This is the shelf for a drone's electronics, above its payload bay. Coordinates: x from the centre line, y forward, z from the floor.

It rests on the top edge of a frame at y 408 to 414, z 449. This frame is open between x ±92, so it carries the deck only outboard of that. At the rear it meets a frame at y 53 to 59 that has two slots, 30.4 wide and 4.6 high at x ±40, at the same height. Four M4 screw heads stand ahead of that rear frame, to y 64, at x ±80 and ±104, z 450.

It carries about 0.4 kg in all:
- supply board, 170 x 104 at y 148, four M3 holes 160 x 94
- autopilot, 45 x 95 at y 262
- modem and receiver at x ±78, y 262
- satellite receiver, 54 round, at y 348
- regulator at (-82, 352), plug at (82, 380).

Cables go down near x ±96, y 104 to 172, and x ±48, y 326 to 352. The pod is 270 wide inside. The payload's space below ends at z 440.

0.4 kg at 3 g is only 12 N, so weight counts more than strength. I take 3 mm plywood, cut by laser and varnished.

The deck is 224 wide and runs from the rear frame's front face to the front of the forward frame. Two tabs, 30 wide, enter the rear frame's slots and locate it, and epoxy fills the 1.6 of height that the 3 mm plywood leaves in them; the front edge simply lies on its frame with the outer 20 at each side, and is bonded there. The rear corners are cut back to y 66 outboard of x 72, which clears the screw heads.

Holes of 3.4 take the screws of the supply board's spacers, which are undone from below, through the bay. The board is too big for the deck's windows, so it comes out above the deck, forward over the autopilot and up through the pod's nose hatch. All other units are stuck down and need no holes, so one can be swapped for another size.

Four long windows with round corners pass the cables close to their plugs. They are 18 and 24 wide, enough for a connector to go through. A further window, 90 x 60, lies under the supply board.

CAD program (CadQuery, mm):

```python
"""Deck. x and y are the brief's; z = 0 is the underside, which lies 449 above the floor."""

import cadquery as cq

SIDES = (-1, 1)  # left, right
PLY, THICK_PLY = 3, 6
CLEAR = {3: 3.4, 4: 4.5, 5: 5.5, 6: 6.6}  # ISO 273, medium
POD_BOLT_Y = (45, -171)
BLOCK_W = 16
DECK_W = 224
WING_FRAME_Y = POD_BOLT_Y[0] + BLOCK_W / 2
FRONT_FRAME_Y = 408
SUPPLY_BOARD_Y = 148
SUPPLY_BOARD_HOLES = (160, 94)


def rounded(xs, ys, radius):
    """A flat piece between two x and two y, with round corners."""
    piece = (
        cq.Workplane("XY")
        .center(sum(xs) / 2, sum(ys) / 2)
        .rect(abs(xs[1] - xs[0]), abs(ys[1] - ys[0]))
        .extrude(PLY)
    )
    return piece.edges("|Z").fillet(radius) if radius else piece


def about(centre, size):
    return centre - size / 2, centre + size / 2


rear = WING_FRAME_Y + THICK_PLY
deck = rounded(about(0, DECK_W), (rear, FRONT_FRAME_Y + THICK_PLY), 3)
for s in SIDES:
    deck = deck.union(rounded(about(s * 40, 30), (WING_FRAME_Y, rear + 1), 0))

holes = (
    cq.Workplane("XY", origin=(0, SUPPLY_BOARD_Y, 0))
    .rect(*SUPPLY_BOARD_HOLES, forConstruction=True)
    .vertices()
    .circle(CLEAR[3] / 2)
    .extrude(PLY)
)
deck = deck.cut(holes)

for s in SIDES:
    deck = deck.cut(rounded(about(s * 96, 18), (80, 180), 8))
    deck = deck.cut(rounded(about(s * 48, 24), (318, 368), 8))
    deck = deck.cut(rounded((s * 72, s * DECK_W), (WING_FRAME_Y, rear + 7), 0))

result = deck.cut(rounded((-45, 45), (108, 168), 10))
```
